A scanning camera in a spinning satellite looks outward and upward at 45°. It needs a mount on the instrument shelf.

Origin: on the shelf's top face, straight below the centre of the camera's base; x points outward, z up.

- Camera: tube 50 mm across and 110 mm long, about 0.2 kg. The centre of its base is at z = 49.2. Two M4 threads in the base lie 15 mm either side of centre, across the view.
- Shelf: 4.76 mm thick, with two 4.5 mm holes at x = 68.5, 15 mm either side of centre. The camera overhangs them, so a driver reaches them only from below.
- Launch: 15 g downward, about 30 N on the camera.
- The aim must not shift afterwards.
- Inside a closed hull, in vacuum; two a year.

A single bend gives the 45° directly, so this is one strip of 5052-H32 with a flat foot and a leaning back plate. It is laser-cut and bent round a 7 mm inside radius. The holes are drilled after bending, so the bend's tolerance doesn't move them.

Because the camera covers the foot, the screws come up through the shelf, and the bracket itself must hold their threads. That sets the thickness: 4.76 mm gives an M4 screw nearly seven turns. Strength isn't the issue, as 30 N stresses this section only slightly.

The part is 56 mm wide, a little more than the camera. The foot is 36 mm long and points outward beneath the tube. The back plate runs up to the far edge of the camera's 50 mm base, which so bears on a flat face across its full height. Two 4.5 mm holes in it pass the camera's own screws.

The part in build123d (millimetres):

```python
"""Camera bracket."""

from collections import namedtuple
from math import cos, radians, sin, tan
from build123d import *

SEAT_AZ = -38.5  # degrees round the satellite, 45 short of the camera; it cancels out of this part
SHELF_Z = 470
SHELF_T = 4.76
CAMERA_R = 120
CAMERA_Z = 524
CAMERA_AIM = 45
CAMERA_D = 50
CAMERA_BACK = 10
CAMERA_BOLT = 15
CAMERA_BRACKET_W = 56
CAMERA_BRACKET_T = 4.76
CAMERA_BRACKET_BEND = 7
CAMERA_FOOT = 36
PITCH = {2: 0.4, 3: 0.5, 4: 0.7, 5: 0.8, 6: 1, 8: 1.25, 10: 1.5, 12: 1.75}
CLEAR = {2: 2.4, 3: 3.4, 4: 4.5, 5: 5.5, 6: 6.6, 8: 9, 10: 11}
BASE = (Align.CENTER, Align.CENTER, Align.MIN)
Z = Vector(0, 0, 1)
Bore = namedtuple("Bore", "at along d depth kind chamfer", defaults=["drill", 0])


def cut_bores(bores, lead=1.5):
    for d, depth, kind, size in dict.fromkeys(b[2:] for b in bores):
        mouths = [Plane(Vector(b.at) - Vector(b.along).normalized() * lead, z_dir=b.along) for b in bores if b[2:] == (d, depth, kind, size)]
        with Locations(*mouths):
            Cylinder(d / 2, lead + depth, align=BASE, mode=Mode.SUBTRACT)
            if kind == "blind":
                Cylinder((d - PITCH[d]) / 2, lead + depth + 3 * PITCH[d], align=BASE, mode=Mode.SUBTRACT)
            if size:
                with Locations((0, 0, lead - size)):
                    Cone(d / 2 + 2 * size, d / 2 - size, 3 * size, align=BASE, mode=Mode.SUBTRACT)


def polar(r, azimuth, z=0.0):
    return Vector(r * cos(radians(azimuth)), r * sin(radians(azimuth)), z)


def point(frame, at):
    return (frame * Pos(at)).position


def way(frame, along):
    return point(frame, along) - frame.position


def moved(frame, bores):
    return [b._replace(at=point(frame, b.at), along=way(frame, b.along)) for b in bores]


def beneath(bores, gap, d, depth, kind="tap"):
    """The holes that the same screws meet in the next piece."""
    return [Bore(Vector(b.at) + Vector(b.along).normalized() * gap, b.along, d, depth, kind) for b in bores]


def left_of(a, b):
    run = (Vector(b) - Vector(a)).normalized()
    return Vector(-run.Y, run.X)


def shifted(line, by):
    """A polyline moved to its left; by: one distance, or one for each leg."""
    by = by if isinstance(by, list) else [by] * (len(line) - 1)
    normals = [left_of(a, b) for a, b in zip(line, line[1:])]
    out = [Vector(line[0]) + normals[0] * by[0]]
    for corner, n, m, p, q in zip(line[1:], normals, normals[1:], by, by[1:]):
        out.append(Vector(corner) + Vector(p * m.Y - q * n.Y, q * n.X - p * m.X) / (n.X * m.Y - n.Y * m.X))
    return out + [Vector(line[-1]) + normals[-1] * by[-1]]


def rounded(corners, radii=None):
    """A sketch from its corners; radii: {number of a corner: radius}."""
    corners = [Vector(c) for c in corners]
    area = sum(a.cross(b).Z for a, b in zip(corners, corners[1:] + corners[:1]))
    with BuildSketch(mode=Mode.PRIVATE) as sketch:
        Polygon(*(corners if area > 0 else corners[::-1]), align=None)
        for k, radius in (radii or {}).items():
            fillet(sketch.vertices().sort_by_distance(corners[k])[0], radius)
    return sketch.sketch


def sheet_section(line, t, r):
    """The section of a sheet that lies to the left of a polyline and bends with the inside radius r."""
    line, n, radii = [Vector(p) for p in line], len(line), {}
    for k in range(1, n - 1):
        turns_left = (line[k] - line[k - 1]).cross(line[k + 1] - line[k]).Z > 0
        radii[k], radii[2 * n - 1 - k] = (r + t, r) if turns_left else (r, r + t)
    return rounded(line + shifted(line, t)[::-1], radii)


def down(frame, spots, d, depth, kind="drill", z=0.0):
    return moved(frame, [Bore((x, y, z), -Z, d, depth, kind) for x, y in spots])


QUARTERS = [SEAT_AZ - 90 * k for k in range(4)]
BETWEEN = [a + 45 for a in QUARTERS]
SHELF_TOP = SHELF_Z + SHELF_T
CAMERA_AZ = BETWEEN[0]
CAMERA_PLACE = Rot(0, 0, CAMERA_AZ) * Pos(CAMERA_R, 0, CAMERA_Z) * Rot(0, CAMERA_AIM, 0)
BRACKET_PLACE = Rot(0, 0, CAMERA_AZ) * Pos(CAMERA_R, 0, SHELF_TOP)
BRACKET_HEEL = (CAMERA_Z - SHELF_TOP - CAMERA_BRACKET_T) / tan(radians(CAMERA_AIM))
BRACKET_LINE = [Vector(BRACKET_HEEL + CAMERA_FOOT, CAMERA_BRACKET_T), Vector(BRACKET_HEEL, CAMERA_BRACKET_T),
                Vector(0, CAMERA_Z - SHELF_TOP) + polar(CAMERA_D / 2, 180 - CAMERA_AIM)]
CAMERA_BORES = [Bore((0, s * CAMERA_BOLT, 0), Z, 4, CAMERA_BACK, "tap") for s in (-1, 1)]
BRACKET_FOOT_BORES = down(Pos(BRACKET_HEEL + CAMERA_FOOT - 12, 0, 0), [(0, -CAMERA_BOLT), (0, CAMERA_BOLT)], 4, CAMERA_BRACKET_T, "tap", CAMERA_BRACKET_T)
BRACKET_TOP_BORES = beneath(moved(BRACKET_PLACE.inverse() * CAMERA_PLACE, CAMERA_BORES), -CAMERA_BRACKET_T, CLEAR[4], CAMERA_BRACKET_T, "drill")

with BuildPart() as bracket:
    extrude(Plane.XZ * sheet_section(BRACKET_LINE, CAMERA_BRACKET_T, CAMERA_BRACKET_BEND), CAMERA_BRACKET_W / 2, both=True)
    cut_bores(BRACKET_FOOT_BORES + BRACKET_TOP_BORES)

result = bracket.part
```
